Design the fitting at each corner of the pentagonal plate under a caged drone. It ties together the plate, one cage strut and one landing leg.

Take as datum the point on the plate's middle plane 158 mm from the drone's axis, on the line through the corner. The plate is 1.5 mm thick; its corners lie on a 153 mm radius before a 6 mm rounding. It has two 3.4 mm holes, 29 mm inboard of the datum and 20 mm to each side. The strut is 5 mm round, ends 2 mm from the datum and rises outward at 29.7 degrees. The leg is 14 mm round and runs radially, with its axis 10 mm below the datum. It must slide out for replacement; its inner end is held elsewhere.

A hard landing pushes the leg up with about 210 N here. The floor is 32 mm below the datum. Fifty a year.

Landing pushes the leg upward, so the fitting lies under the plate. The 210 N then presses it against the plate instead of hanging on its bolts. The leg bears near the sleeve's mouth, though, 10 mm outside the plate's tip, and so pries at the bolts, which stand 22.6 mm inside it. Even if the strut carried nothing, that is 210 x 10 / 22.6 = 93 N, or 46 N a bolt, which M3 takes easily. Over 13 mm of free ear, with a section modulus of 15 mm³, it gives about 46 x 13 / 15 = 40 MPa; printed PA12 breaks at about 48 MPa. So the ears hold even then, but with only a fifth in hand; made 4 mm thick, they would see about 46 x 13 / 27 = 22 MPa.

Two ears, 3 mm thick, reach the plate's holes for M3 bolts. A lip hooks round the rounded corner with 0.3 mm of play and locates the fitting.

The leg passes through a sleeve 46 mm long, with a 14.3 mm bore. Its wall is 2.35 mm thick, thinning to about 1.4 mm where the strut's socket comes close. The length spreads the leg's tilting load, and the play lets the leg slide out. A block 16 mm wide joins the sleeve to the underside of the plate, so the load goes straight up. The bolts stand 20 mm to the side, clear of the sleeve.

The strut's socket is 9 mm across with a 5.3 mm bore. It starts 2 mm from the datum, which forms the stop, and gives 14 mm of length for bonding.

Two bores at different angles and a hook in one small piece suit nylon powder printing, in PA12.

The model, in FreeCAD:

```python
"""Foot corner, drawn upside down: the origin is the datum, +Z points down to the floor and +X outward along the leg."""

import math
import FreeCAD as App
import Part
from FreeCAD import Vector

M3_CLEAR = 3.4
PRINT_PLAY = 0.3
LEAD_IN = 0.5
THIN_T = 1.5
CAGE_Z, EDGE = 441, 180
POLE_R, POLE_H = 158, 409  # corners of the pole pentagons, from the axis and from the equator
STRUT_D = 5
POLE_GAP = 2
SOCKET_D = 9
SOCKET_L = 18
POLE_PLATE_R, POLE_PLATE_FILLET = 153, 6
CORNER_BOLT_R, CORNER_BOLT_Y, CHEEK_T, EAR_D = 129, 20, 3, 10
LEG_D = 14
LEG_Z = 22
SLEEVE_D = 19
FOOT_SLEEVE = (-42, 4)
X, Z = Vector(1, 0, 0), Vector(0, 0, 1)


def polar(r, angle):
    return r * math.cos(math.radians(angle)), r * math.sin(math.radians(angle))


def pole_dip():
    """How far the strut that leaves a pole pentagon falls below the pole plate."""
    neighbour = Vector(2, 0, 1).normalize()
    far_end = (neighbour * 2 + Z) * (EDGE / (Z - neighbour).Length)
    strut = far_end - Vector(POLE_R, 0, POLE_H)
    return math.degrees(strut.getAngle(Z)) - 90


POLE_DIP = pole_dip()


def pole_plate(grow, z, depth):
    """The pole plate's outline, grown and extruded down from z, in the corner's frame."""
    points = [Vector(*polar(POLE_PLATE_R + grow, 72 * k), 0) + Vector(-POLE_R, 0, z) for k in range(5)]
    plate = Part.Face(Part.makePolygon(points + points[:1])).extrude(Vector(0, 0, -depth))
    corners = [e for e in plate.Edges if e.BoundBox.ZLength > depth / 2]
    return plate.makeFillet(POLE_PLATE_FILLET, corners)


def slot(start, end, width, height):
    along = (end - start).normalize() * (width / 2)
    side = Vector(-along.y, along.x, 0)
    outline = Part.Wire([
        Part.LineSegment(start + side, end + side).toShape(),
        Part.Arc(end + side, end + along, end - side).toShape(),
        Part.LineSegment(end - side, start - side).toShape(),
        Part.Arc(start - side, start - along, start + side).toShape(),
    ])
    return Part.Face(outline).extrude(Vector(0, 0, height))


way = App.Rotation(Vector(0, 1, 0), POLE_DIP).multVec(X)
ear, bore = CORNER_BOLT_R - POLE_R, (STRUT_D + PRINT_PLAY) / 2
drop, length = CAGE_Z - POLE_H - LEG_Z, FOOT_SLEEVE[1] - FOOT_SLEEVE[0]
leg_bore = (LEG_D + PRINT_PLAY) / 2

# Leg sleeve and its foot
corner = Part.makeBox(length, SLEEVE_D - 3, drop - THIN_T / 2, Vector(FOOT_SLEEVE[0], -(SLEEVE_D - 3) / 2, THIN_T / 2))
corner = corner.fuse(Part.makeCylinder(SLEEVE_D / 2, length, Vector(FOOT_SLEEVE[0], 0, drop), X))

# Bolt ears
for side in (1, -1):
    corner = corner.fuse(slot(Vector(-4, 0, THIN_T / 2), Vector(ear, side * CORNER_BOLT_Y, THIN_T / 2), EAR_D, CHEEK_T))

# Strut socket and the boss around its root
socket = Part.makeCylinder(SOCKET_D / 2, SOCKET_L - 2, Vector(0, 0, 0), way)
boss = Part.makeCylinder(EAR_D / 2 + 2, THIN_T + 1, Vector(-3, 0, -THIN_T / 2 - 1))
corner = corner.fuse(socket.fuse(boss)).removeSplitter()

# Leg bore with its lead-in
corner = corner.cut(Part.makeCylinder(leg_bore, length + 20, Vector(FOOT_SLEEVE[0] - 10, 0, drop), X))
corner = corner.cut(Part.makeCone(leg_bore, leg_bore + LEAD_IN, LEAD_IN, Vector(FOOT_SLEEVE[1] - LEAD_IN, 0, drop), X))

# Room for the pole plate
corner = corner.cut(pole_plate(PRINT_PLAY, THIN_T / 2, 10))

# Strut bore with its lead-in
corner = corner.cut(Part.makeCylinder(bore, SOCKET_L, way * POLE_GAP, way))
corner = corner.cut(Part.makeCone(bore, bore + 0.5, 0.5, way * (SOCKET_L - 2.4), way))

# Bolt holes
for side in (1, -1):
    corner = corner.cut(Part.makeCylinder(M3_CLEAR / 2, CHEEK_T + 2, Vector(ear, side * CORNER_BOLT_Y, THIN_T / 2 - 1)))

result = corner.removeSplitter()
Part.show(result)
```
